Four plugs of a robot's harness are pushed by hand into the rear of a motor, and this piece holds the sockets that receive them. Looking from behind with the motor axis as centre, three tapped M4 bosses stand at 58 mm radius, at 30, 150 and 270 degrees, with their faces level. A sensor clamp fills the middle to 80 mm diameter and the housing wall begins at 154 mm. The harness comes in at 90 degrees, so that side must stay open. The sockets are 9 mm wide and 30, 18, 12 and 9 mm long, and snap into a 2 mm panel from below, already wired. The space is closed and dry. 1,500 a year.

The free space is a ring between 40 and 77 mm radius, so the bracket is a flat arc on the bosses' own 58 mm radius. It is 24 mm wide, which keeps it 6 mm off the clamp and 7 mm off the wall. It runs from 150 degrees round the bottom to 30 degrees and leaves the cable's side open.

The sockets set the thickness at 2 mm. Their windows have 0.3 mm of play and leave at least 5.5 mm of metal on either side. I spread them along the arc so that fingers can grip each plug, with the longest, for power, alone in its half of the arc.

All features lie in one plane, so it is laser cut and needs no bend. Pre-galvanised DX51D is enough in a closed, dry space and saves a plating step. Three 4.5 mm holes take the screws.

CAD program (build123d, mm):

```python
"""Socket bracket. An arc that leaves the port's side free, and holds the sockets a finger apart with their mouths to the rear."""

import math
from build123d import *

CLEARANCE = {4: 4.5, 5: 5.5, 8: 9}  # ISO 273 medium
BOSS_AT = 58
BRACKET_ANGLES = (150, 270, 390)
BRACKET_T, BRACKET_W = 2, 24
SOCKET_W = 9
SOCKETS = {  # angle on the bracket, length, depth under the bracket, columns and rows of pins
    "Power": (182, 30, 11, 4, 1), "Thermistor": (292, 9, 8, 2, 1), "Brake": (328, 12, 8, 2, 1), "Resolver": (368, 18, 8, 4, 2),
}
WINDOW_PLAY = 0.3


def polar(radius, angle):
    return radius * math.cos(math.radians(angle)), radius * math.sin(math.radians(angle))


BRACKET_HOLES = [polar(BOSS_AT, angle) for angle in BRACKET_ANGLES]

with BuildPart() as bracket:
    with BuildSketch():
        SlotArc(Edge.make_three_point_arc(*BRACKET_HOLES), BRACKET_W)
        with Locations(*BRACKET_HOLES):
            Circle(CLEARANCE[4] / 2, mode=Mode.SUBTRACT)
        for angle, length, *_ in SOCKETS.values():
            with PolarLocations(BOSS_AT, 1, angle):
                Rectangle(SOCKET_W + WINDOW_PLAY, length + WINDOW_PLAY, mode=Mode.SUBTRACT)
    extrude(amount=BRACKET_T)

result = bracket.part
```
